Close the open side of a robot's upper-arm fork, after the elbow has slid in. Datum: elbow axis, (x, z) with z up the arm; depths from the arm's seat face.

- Elbow bearing 50 x 65 x 7, lying 1 to 8 mm inside the seat; no thrust allowed.
- Seat: M5 threads at (−32, −166), (37.5, −163), (−32, −126), (37.5, −127); 6 mm dowel at (36, −145), 6 proud.
- A 38 mm cable drum turns on the axis.
- Harness and plugs pass x −20 to 26, z −178 to −123.
- Stop bush, 20 mm, at (0, −42): 6.5 kN sideways in a crash, 2.75 inside the seat.
- Cover and tray stand 17.5 outside. Cover: 53 mm radius, down to z −192; M3 at (0, 46), (−40.5, −70), (46, −70), (4, −185.5). Tray: M3 at (−35, −37), (45, −30); 3.6 mm pegs at (±33, 0).
- Gauge pin, 4 mm, at (−41.2, 8).

150 a year.

The seat and the cover's plane fix the thickness at 17.5 mm. I mill it from 6061-T6 plate in two set-ups and paint it.

A hollow spigot carries the bearing. Its 49.98 mm journal slides in, and its shoulder stops 0.5 mm short of the ring, so no thrust passes. The 40 mm bore leaves the drum 1 mm all round, and 3 mm radii at its mouths lead the drum in.

The bearing centres the plate. The dowel's slot therefore points at the axis and only stops rotation; a second tight location would fight the bearing.

In a crash the bush presses on its bore with 6500 / (20 x 17.5) x (1 + 6 x 11.5 / 17.5) = 92 MPa at the edge. The alloy yields at 276 MPa.

The M5 heads sit in counterbores with 11 mm left under them. The harness opening is 52 x 60.5 mm. A pocket 11 mm deep removes about 77 g.

The part in CadQuery (millimetres):

```python
"""Arm plate. The origin lies on the shoulder's axis, in the arm's middle plane: the elbow's axis (J3) is at x = 0, z = 270, the seat face at y = 46.5, and +y is outside."""

import math
import cadquery as cq

UPPER_ARM = 270
LEAD_IN = 0.5
GAP = 1
PITCH = {2.5: 0.45, 3: 0.5, 4: 0.7, 5: 0.8, 6: 1}  # ISO 261
CLEARANCE = {2.5: 2.7, 3: 3.4, 4: 4.5, 5: 5.5, 6: 6.6, 10: 11}  # ISO 273
SLIDING = 0.02  # off a journal which enters its bearing out of a press's reach, and must slide in (g6)
SPIGOT_FLOAT = 0.5
DRILL_POINT = 140
BEARING_BORE, BEARING_WIDTH = 50, 7  # 6810
DOWEL, DOWEL_L, DOWEL_SET, DOWEL_FIT = 6, 16, 10, 0.02  # the last: by how much the slot is wider than the dowel
STOP_RADIUS, STOP_BUSH = 42, 20
ZERO_PIN = 4
J3_ZERO_ANGLE = 169
TRAY_PEG_R = 33
PEG_L = 3
PEG_HOLE = 4
J2_SEAT = 47.5
CHEEK_Y = 64
J3_SEAT = J2_SEAT - GAP
J3_R = 54
ARM_FRONT = -46
ARM_REAR = 53
ARM_CHEEK_Z = 77
ARM_CORNER = 30
ARM_HEEL = 42
FAR_PLATE_GRIP, FAR_POCKET_DEPTH, DOWEL_SLOT_DEPTH, MOUTH_R = 11, 11, DOWEL_L - DOWEL_SET + 1, 3

THICKNESS = CHEEK_Y - J3_SEAT
SHOULDER_D, SHOULDER_Y = BEARING_BORE + 5, J3_SEAT - GAP + SPIGOT_FLOAT
JOURNAL_D, JOURNAL_Y = BEARING_BORE - SLIDING, J3_SEAT - GAP - BEARING_WIDTH
CABLE_BORE = BEARING_BORE - 10

# Places on the plate are (x, z)
AXIS = (0, UPPER_ARM)
ARM_CHEEK = ((0, UPPER_ARM, J3_R), (ARM_FRONT - 700, 140, -700), (ARM_FRONT + ARM_CORNER, ARM_CHEEK_Z + ARM_CORNER, ARM_CORNER), (ARM_REAR - ARM_HEEL, ARM_CHEEK_Z + ARM_HEEL, ARM_HEEL))
ARM_COVER_SCREWS = [(0, UPPER_ARM + 46), (-40.5, 200), (46, 200), (4, ARM_CHEEK_Z + 7.5)]
ARM_SCREWS = [(-32, 104), (37.5, 107), (-32, 144), (37.5, 143)]
ARM_DOWEL = (36, 125)
TRAY_SCREWS = [(-35, UPPER_ARM - 37), (45, UPPER_ARM - 30)]
TRAY_PEGS = [(TRAY_PEG_R, UPPER_ARM), (-TRAY_PEG_R, UPPER_ARM)]


def polar(radius, angle, centre=(0, 0)):
    return centre[0] + radius * math.cos(math.radians(angle)), centre[1] + radius * math.sin(math.radians(angle))


def outline(workplane, corners):
    """An outline that runs anticlockwise round circles (x, y, radius), like a belt; a negative radius is a hollow."""
    normals = [
        math.degrees(math.atan2(y2 - y1, x2 - x1) - math.acos((r1 - r2) / math.dist((x1, y1), (x2, y2))))
        for (x1, y1, r1), (x2, y2, r2) in zip(corners, corners[1:] + corners[:1])
    ]
    for k, (x, y, r) in enumerate(corners):
        start, end = normals[k - 1], normals[k]
        turn = (end - start) % 360 if r > 0 else -((start - end) % 360)
        first, middle, last = (polar(r, start + turn * t, (x, y)) for t in (0, 0.5, 1))
        workplane = workplane.lineTo(*first) if k else workplane.moveTo(*first)
        workplane = workplane.threePointArc(middle, last)
    return workplane.close()


def oblong(x0, x1, z0, z1, r, depth):
    """A pocket's block with round corners, from the outer face inward."""
    return outer.center((x0 + x1) / 2, (z0 + z1) / 2).rect(x1 - x0, z1 - z0).extrude(depth).edges("|Y").fillet(r)


def sunk(spots, points):
    """Cutters that a (radius, depth) outline sweeps at each spot of the outer face."""
    cutter = cq.Workplane("XZ").polyline(points).close().revolve().val()
    return outer.pushPoints(spots).eachpoint(lambda loc: cutter.moved(loc), True)


def point(d):
    """Length of a drill's point."""
    return d / 2 / math.tan(math.radians(DRILL_POINT / 2))


# Both planes look toward -y
outer = cq.Workplane("XZ", origin=(0, CHEEK_Y, 0))
seat = cq.Workplane("XZ", origin=(0, J3_SEAT, 0))

# Cheek and its hollow spigot
cheek = (
    outline(outer, ARM_CHEEK).extrude(THICKNESS)
    .union(seat.pushPoints([AXIS]).circle(SHOULDER_D / 2).extrude(J3_SEAT - SHOULDER_Y))
    .union(seat.pushPoints([AXIS]).circle(JOURNAL_D / 2).extrude(J3_SEAT - JOURNAL_Y))
    .faces("<Y").edges().chamfer(LEAD_IN)
)

# Cable way and pocket
cheek = cheek.cut(oblong(-23, 29, 89.5, 150, 7, THICKNESS)).cut(oblong(-31, 37, 172, 212, 12, FAR_POCKET_DEPTH))

# The dowel's slot points at the axis
slot_angle = math.degrees(math.atan2(ARM_DOWEL[1] - AXIS[1], ARM_DOWEL[0] - AXIS[0]))
slot_d = DOWEL + DOWEL_FIT
cheek = cheek.cut(seat.pushPoints([ARM_DOWEL]).slot2D(2 + slot_d, slot_d, slot_angle).extrude(-DOWEL_SLOT_DEPTH))

# Cable bore, and the bore for the stop's bush, which goes in from under the cover
stop_r, stop_depth = STOP_BUSH / 2, THICKNESS + 0.5
cheek = (
    cheek.cut(outer.pushPoints([AXIS]).circle(CABLE_BORE / 2).extrude(CHEEK_Y - JOURNAL_Y + 1))
    .cut(sunk([(0, UPPER_ARM - STOP_RADIUS)], [(0, 0), (stop_r + LEAD_IN, 0), (stop_r, LEAD_IN), (stop_r, stop_depth), (0, stop_depth)]))
)
cheek = (
    cheek.edges("%CIRCLE").filter(lambda e: math.isclose(2 * e.radius(), CABLE_BORE, abs_tol=1e-6))
    .fillet(MOUTH_R)  # they lead the harness's drum in
)

# Screws and zero pin
cheek = (
    cheek.cut(outer.pushPoints(ARM_SCREWS).circle(CLEARANCE[5] / 2).extrude(THICKNESS + 1))
    .cut(outer.pushPoints(ARM_SCREWS).circle(10 / 2).extrude(THICKNESS - FAR_PLATE_GRIP))
    .cut(outer.pushPoints([polar(STOP_RADIUS, J3_ZERO_ANGLE, AXIS)]).circle(ZERO_PIN / 2).extrude(THICKNESS + 1))
)

# Cover's and tray's M3 holes; threads are plain, at their major diameter
tap, tap_depth = 3, 8
pilot, pilot_depth = tap - PITCH[tap], tap_depth + 2 * PITCH[tap]
cheek = cheek.cut(sunk(
    ARM_COVER_SCREWS + TRAY_SCREWS,
    [(0, 0), (tap / 2, 0), (tap / 2, tap_depth), (pilot / 2, tap_depth), (pilot / 2, pilot_depth), (0, pilot_depth + point(pilot))],
))

# Tray's pegs
peg_depth = PEG_L + 1
cheek = cheek.cut(sunk(TRAY_PEGS, [(0, 0), (PEG_HOLE / 2, 0), (PEG_HOLE / 2, peg_depth), (0, peg_depth + point(PEG_HOLE))]))

result = cheek
```
